- Sits between a fixed post and a swinging suspension arm. It seats a light coil spring and ends the arm's upward swing.
- Datum: the post's lower end, z up. The post is a square tube, 19 mm inside, open at the end.
- The arm's top lies at z = −63 at rest. A rubber washer, Ø25 × 4, is glued on it under the post.
- The arm turns about an axis 140 mm ahead of the post and at z = −108. It must stop at 5.5°.
- Spring: outside Ø32, wire 2.2, 60 long as fitted, standing on the arm round the washer, 26 N.
- If the cart is badly loaded, one stop may take 730 N.
- It is fitted by hand before the post comes down over it.
- Dusty, dry, no lubrication. Yearly need: 400.

One turned piece can do three jobs: plug into the post, hold the spring and act as the stop. Acetal suits it, since it runs dry against the spring and machines quickly from rod.

The spigot is Ø18.5 × 15, loose by 0.25 mm a side in the tube, with a 2 mm chamfer so the post finds it. The flange is 3 mm thick, which fills the height left between post and spring; at Ø34 it covers the spring's end. A Ø27 pilot, 6 mm long, centres the coils.

The stem ends 45 mm below the post. At 5.5° the washer's face has risen to that height under the stem's rear edge, so contact comes at the right angle. At Ø15 the stem stays clear of the coils as the arm tilts. 730 N is 4 MPa over its section, but it lands near the rear edge, up to 6.7 mm off the axis, and the bending adds 15 MPa. That makes 19 MPa at most, under a third of acetal's yield strength of about 65 MPa.

The model, in build123d:

```python
"""Stop sleeve. z = 0 lies on the spring post's end, with the spigot in its tube; the flange seats the spring and the stem ends the swing."""

from math import cos, radians, tan
from build123d import *

CASTER_Y = 275
CASTER_H = 100
WHEEL_D = 150
AXLE_Z = WHEEL_D / 2
PIVOT_Y, SWING = -135, 5.5  # the arm's axis, and its swing each way in degrees
CARRIER_T = 20
STOP_T = 4
SPRING_Z = CASTER_H + CARRIER_T
SPRING_L = 60
SLEEVE_D, SLEEVE_FLANGE, SLEEVE_SPIGOT, SLEEVE_PILOT, STEM_D = 34, 3, (18.5, 15), (27, 6), 15
SPRING_POST_Z = SPRING_Z + SPRING_L + SLEEVE_FLANGE


def swung(z, y, angle):
    """How high above the floor a level face of the arm stands at the place y, with the arm's front swung up by this angle; a negative angle lifts the end under the post."""
    return AXLE_Z + (z - AXLE_Z) / cos(radians(angle)) + (y - PIVOT_Y) * tan(radians(angle))


SLEEVE_L = SPRING_POST_Z - round(swung(SPRING_Z + STOP_T, -CASTER_Y - STEM_D / 2, -SWING))
LEAD_IN = 0.8
ON = (Align.CENTER, Align.CENTER, Align.MIN)


def stepped(steps, end):
    """A shaft along z, from the diameter and the start of each step."""
    with BuildPart() as shaft:
        for (d, start), stop in zip(steps, [z for _, z in steps[1:]] + [end]):
            with Locations((0, 0, start)):
                Cylinder(d / 2, stop - start, align=ON)
    return shaft.part


with BuildPart() as sleeve:
    add(stepped([(STEM_D, -SLEEVE_L), (SLEEVE_PILOT[0], -SLEEVE_FLANGE - SLEEVE_PILOT[1]), (SLEEVE_D, -SLEEVE_FLANGE), (SLEEVE_SPIGOT[0], 0)], SLEEVE_SPIGOT[1]))
    rims = sleeve.edges().filter_by(GeomType.CIRCLE).group_by(Axis.Z)
    chamfer([*rims[0], rims[1].sort_by(SortBy.RADIUS)[-1]], LEAD_IN)
    chamfer(sleeve.edges().sort_by(Axis.Z)[-1], 2)

result = sleeve.part
```
